In a cable stripper, a slotted ring gear turns round a conductor of up to 22.4 mm that enters sideways from above, and this side wall carries the ring, its drive and the motor. From the ring's axis as datum, seen from the motor's side with x to the right: the ring's hub is 63.9 mm across, two idlers run on 8 mm pins at (±25.9, -57.4), the worm motor's shaft, with a 12 mm bore pinion, is at (0, -77.8), with M4 threads at x -12 and 34, 17 mm above and below it, and an M12 x 1 sensor belongs at (-36, -25.2). The gears run 0.2 mm from the wall, a second wall is tied on at (±25, -120), the base plate lies at -199 with M4 screws at x ±25, and its hood leaves 72 mm of width up to -147; the motor peaks at 5.7 N m, and 60 are needed a year.

The conductor has to reach the axis, so the 64 mm bore that carries the ring's hub is open at the top by a slot of 26. The bore still wraps about 310° of the hub, so the ring can't escape. Two horns widen the way in to some 100 mm and guide the cable down.

With gears only 0.2 mm away, no screw head may stand out: the motor's four M4 are countersunk from the gear side. The idler pins are pressed into 7.98 holes. At the pinion's 18 mm radius, 5.7 N m is 317 N, and an idler pin sees at most twice that, 634 N. At the gear face, the countersink at x 34 comes within 0.3 mm of a pin's hole, so I count only on the 5.8 mm of wall behind it: 14 MPa.

So 8 mm of 6061-T6 is enough, with room for M4 threads in its foot. I mill it from a block, so that bore and outline come from one setting, and powder-coat it with the bore, the gear face, the pin holes and all threads masked: a coat of 0.08 mm would take 0.16 off a bore that has only 0.1 of play on the hub. The foot is 70 wide to pass the hood.

CAD program (CadQuery, mm):

```python
"""Motor cheek, with two guide horns. z = 0 is the face toward the gears, y points up, and the ring's axis is at (-25, 205)."""

import math
import cadquery as cq

CLEAR = {3: 3.4, 4: 4.5, 5: 5.5, 6: 6.6, 8: 9}  # ISO 273 clearance holes
TIGHT = 0.02
BACK = 6
WIRE_SLOT = 26
WORM_HOLES = [(x, y) for x in (-34, 12) for y in (-17, 17)]
SHAFT_HOLE = 17
STRIP_WIRE = (-25, 205)
MODULE = 1.5
RING_TEETH = 64
IDLER_TEETH = 20
PINION_TEETH = 24
IDLER_ANGLE = 24.3
RING_HUB = 64
GEAR_CHEEK = 8
IDLER_PIN = 8
GEAR_CHEEK_SCREWS, SPACER_SCREWS = (-50, 0), [(-50, 85), (0, 85)]
HOME_SENSOR = (12, 30)  # thread and length of a flush proximity switch M12 x 1 to IEC 60947-5-2
HOME_AT = (44, 215)


def polar(radius, angle):
    return radius * math.cos(math.radians(angle)), radius * math.sin(math.radians(angle))


def shifted(points, x, y):
    return [(x + a, y + b) for a, b in points]


def gear_centres():
    """Of the two idlers and the pinion. The idlers stand further apart than the ring's slot is wide, so one always drives it."""
    across, up = polar(MODULE * (RING_TEETH + IDLER_TEETH) / 2, 90 - IDLER_ANGLE)
    further = math.sqrt((MODULE * (IDLER_TEETH + PINION_TEETH) / 2) ** 2 - across**2)
    return shifted([(-across, -up), (across, -up), (0, -up - further)], *STRIP_WIRE)


def home_sensor_centre():
    """The sensor faces the ring gear's side and sees its slot pass, so that the ring can be stopped with the slot open to the conductor."""
    return shifted([polar(*HOME_AT)], *STRIP_WIRE)[0]


x, z = STRIP_WIRE
foot = [(36, 56), (60, 82), (53, 89)]
side = [(35, BACK - z), (35, -112), (44, -102), (44, -52), (50, -20), (50, 30), *foot, (WIRE_SLOT / 2, 45), (WIRE_SLOT / 2, 0)]
*idlers, pinion = gear_centres()

# the plate, with its horns' tips rounded 3 and its other corners 7
part = (
    cq.Workplane("XY", origin=(0, 0, GEAR_CHEEK))
    .polyline(shifted(side + [(-a, b) for a, b in side[::-1]], x, z))
    .close()
    .extrude(-GEAR_CHEEK)
    .edges("|Z")
    .filter(lambda e: e.Center().y > z + 75)
    .fillet(3)
    .edges("|Z")
    .filter(lambda e: BACK + 1 < e.Center().y < z + 75)
    .fillet(7)
)

# holes straight through
part = (
    part.pushPoints([STRIP_WIRE])
    .hole(RING_HUB)
    .pushPoints(idlers)
    .hole(IDLER_PIN - TIGHT)
    .pushPoints([pinion])
    .hole(SHAFT_HOLE)
    .pushPoints(SPACER_SCREWS)
    .hole(4)
    .pushPoints([home_sensor_centre()])
    .hole(HOME_SENSOR[0])
)

# the ring motor's screws, countersunk in the face toward the gears
gear_side = cq.Plane(origin=(*pinion, 0), xDir=(-1, 0, 0), normal=(0, 0, -1))
part = (
    part.copyWorkplane(cq.Workplane(gear_side))
    .pushPoints(WORM_HOLES)
    .cskHole(CLEAR[4], 2.24 * 4, 90)  # ISO 10642
)

# screw holes in the lower edge
part = (
    part.copyWorkplane(cq.Workplane("XZ", origin=(0, BACK, GEAR_CHEEK / 2)))
    .pushPoints([(u, 0) for u in GEAR_CHEEK_SCREWS])
    .hole(4, 13)
)

result = part
```
